Still half of a water union, mouth up under a shaft at 1,500 rpm; 200 a year. Depths run down from its mouth.

- Two 6005 bearings, 47 mm outside, at 5.75–29.75; a bore circlip 47 x 1.75 above them.
- A turning seal face at 37. A carbon ring presses on it from below: flange 37 mm, at 39–42; stem 17 mm, to 51, sliding in an O-ring 17 x 1.5. Below it a spring, 16.4 mm wide, 11 mm long. A 4 mm pin at 16 mm radius stops the ring turning.
- A standing 8 mm supply tube on the axis, with a 12.3 mm guide, draws out downward with its elbow, taper R 3/8.
- Return hose adapter, sideways: taper R 1/2.

Water: 2 l/min, 6 bar, proof 10 bar. Leakage must run out visibly, before it reaches the bearings. Air side only, no ammonia. Room: 105 mm radius, 163 mm below the mouth, fittings included.

A side port on a narrow neck would mean milling away much of a 57 mm bar. So the body is investment-cast in brass CC754S, with its 32 mm port boss and a lug opposite, and the barrel, ends, bores and ports are then machined. At 200 a year a wax tool is affordable.

The order inside keeps the bearings dry. They sit at the top, and below them a 41 mm chamber surrounds the seal face. Three 8 mm holes lead out of it. Leaked water can rise only to their lower edge, 10.75 mm below the bearings.

The carbon's stem slides in a 17.1 mm bore, where a 19.5 mm groove squeezes its O-ring by a sixth: tight, yet free to follow wear. The bore ends in a step at 62 mm, which carries the spring. There it narrows to 13 mm, which the tube's guide still passes.

Round the tube that leaves 82 mm² for the returning water, and the 10 mm port hole offers 79 mm². The port's face lies at 26 mm radius, within the barrel's 28.5.

The model, in OpenSCAD:

```openscad
// Union body, drawn mouth down: z is the depth below its mouth.

$fn = 96;
eps = 0.01;

// pipe threads, ISO 7-1: taper R in parallel Rp
// [diameter, pitch, tap drill]
R_3_8 = [16.66, 1.337, 15.25];
R_1_2 = [20.96, 1.814, 19];

UNION_D = 57;
UNION_BARREL = 47.5;
NECK_D = 34;
NECK_START = 59.5;
NECK_END = 79.5;
NECK_FILLET = 4;
CAP_D = 24.5;
UNION_L = 83.5;
PORT_Z = 63;
BOSS_D = 32;
PORT_FACE = 26;
PORT_SPOT_D = 23;
PORT_TAP = 13.5;
DRAIN_Z = 36.5;
DRAIN_D = 8;
DRAIN_ANGLES = [0, 120, 240];
UNION_BEARING_D = 47;
UNION_BEARING_W = 12;
CLIP_Z = 4;  // DIN 472
CLIP_T = 1.75;
CLIP_GROOVE_D = 49.5;
DRAIN_START = CLIP_Z + CLIP_T + 2 * UNION_BEARING_W;
DRAIN_ROOM_D = 41;
DRAIN_END = 43.5;
THROUGH_D = 13;
PORT_HOLE_D = 10;
GUIDE_BORE = 17.1;
GUIDE_CHAMFER = 0.4;
GLAND_Z = 46;
GLAND_D = 19.5;
GLAND_W = 2;
FACE_Z = 37;
CARBON_L = 14;
SPRING_L = 11;
GUIDE_END = FACE_Z + CARBON_L + SPRING_L;
PIN_D = 4;
PIN_R = 16;
PIN_IN = 6;
CAP_TAP = 11;
UNION_CHAMFER = 1.2;

// Turns a profile of [diameter, z] points.
module turned(profile) {
    rotate_extrude()
        polygon([for (p = profile) [p[0] / 2, p[1]]]);
}

// A place on the side, its Z pointing outward.
module radial(angle, r, z) {
    rotate([0, 0, angle])
        translate([r, 0, z])
            rotate([0, 90, 0])
                children();
}

module hole(d, depth) {
    translate([0, 0, -depth])
        cylinder(d = d, h = depth + eps);
}

// Drilled depth under a blind thread.
function tap_room(thread) = min(2.5 * thread[1], 3);

module tapped(thread, depth) {
    hole(thread[0], depth);
    hole(thread[2], depth + tap_room(thread));
}

// The body's outside.
module union_casting() {
    intersection() {
        radial(0, 0, PORT_Z)
            cylinder(d = BOSS_D, h = UNION_D);
        cylinder(d = UNION_D, h = UNION_L);
    }

    turned(concat(
        [
            [0, 0],
            [UNION_D - 2 * UNION_CHAMFER, 0],
            [UNION_D, UNION_CHAMFER],
            [UNION_D, UNION_BARREL],
            [NECK_D, NECK_START]
        ],
        [for (a = [0 : 5 : 90])
            [NECK_D - 2 * NECK_FILLET * (1 - cos(a)),
             NECK_END - NECK_FILLET * (1 - sin(a))]],
        [
            [CAP_D, NECK_END],
            [CAP_D, UNION_L - UNION_CHAMFER],
            [CAP_D - 2 * UNION_CHAMFER, UNION_L],
            [0, UNION_L]
        ]
    ));

    // lug opposite the port
    rotate([90, 0, 0])
        linear_extrude(height = 8, center = true)
            translate([-15, 55])
                offset(r = 7)
                    square([19 - 2 * 7, 29 - 2 * 7], center = true);
}

module union_bore() {
    turned([
        [0, -eps],
        [UNION_BEARING_D + 2, -eps],
        [UNION_BEARING_D + 2, 0],
        [UNION_BEARING_D + 0.02, 1],
        [UNION_BEARING_D + 0.02, DRAIN_START],
        [DRAIN_ROOM_D, DRAIN_START],
        [DRAIN_ROOM_D, DRAIN_END],
        [GUIDE_BORE + 2 * GUIDE_CHAMFER, DRAIN_END],
        [GUIDE_BORE, DRAIN_END + GUIDE_CHAMFER],
        [GUIDE_BORE, GUIDE_END],
        [THROUGH_D, GUIDE_END],
        [THROUGH_D, UNION_L],
        [0, UNION_L]
    ]);
}

module union_grooves() {
    translate([0, 0, CLIP_Z - 0.1])
        cylinder(d = CLIP_GROOVE_D, h = CLIP_T + 0.1);
    translate([0, 0, GLAND_Z - GLAND_W / 2])
        cylinder(d = GLAND_D, h = GLAND_W);
}

difference() {
    union_casting();
    union_bore();
    union_grooves();

    translate([0, 0, UNION_L])
        tapped(R_3_8, CAP_TAP);

    radial(0, UNION_D, PORT_Z)
        hole(PORT_SPOT_D, UNION_D - PORT_FACE);
    radial(0, PORT_FACE, PORT_Z) {
        tapped(R_1_2, PORT_TAP);
        hole(PORT_HOLE_D, PORT_FACE);
    }

    for (a = DRAIN_ANGLES)
        radial(a, UNION_D / 2, DRAIN_Z)
            hole(DRAIN_D, 10);

    translate([-PIN_R, 0, DRAIN_END])
        rotate([180, 0, 0]) {
            hole(PIN_D - 0.02, PIN_IN);
            hole(PIN_D - 0.2, PIN_IN + 1);
        }
}
```
